To set the height of a desk trestle, this part goes crosswise through an upright post and comes to lie on the bush below. From the post's axis: the post is a steel tube of 25 mm with 2 mm walls and 6.5 mm cross holes, and the bush offers a flat ring from 16.75 to 21 mm out, inside a flange that ends at 22 mm. The post presses down with up to 346 N. On one end sits a steel wire eye, 11 mm high, by which the part is drawn out and chained; it hangs lower than the flange's face, and so has to stay outside the flange. The user should see on the far side that the part is right through. It is worked by hand a few times a year, indoors, and 4,000 a year are made.

Rod of 6 mm goes through the 6.5 mm holes easily, with room left for plating on both.

Each post wall presses with 173 N, 11.5 mm from the axis; the flange answers at about 18.9 mm. Over that lever of 7.4 mm the bending stress is 173 x 7.4 / 21.2 mm³ = 60 MPa, about a quarter of what S235 stands. Mild steel is thus enough, and it takes the weld of the eye. Nickel and chromium protect it.

The length of 54 mm runs from 21 mm on the eye's side, where the eye meets the flange's rounded edge, to 33 mm on the other. The tip then stands 11 mm out past the flange, in plain sight.

The rod is bright stock, sawn and faced. A 1 mm chamfer on the tip helps it find the second hole.

The part in OpenSCAD (millimetres):

```openscad
// Pin. Its eye end is at z = 0, 21 mm short of the post's axis, and its tip points up.

$fn = 96;

pin_d = 6;
pin_l = 54;
pin_tip = 1;

module pin() {
    rotate_extrude()
        polygon([
            [0, 0],
            [pin_d / 2, 0],
            [pin_d / 2, pin_l - pin_tip],
            [pin_d / 2 - pin_tip, pin_l],
            [0, pin_l]
        ]);
}

pin();
```
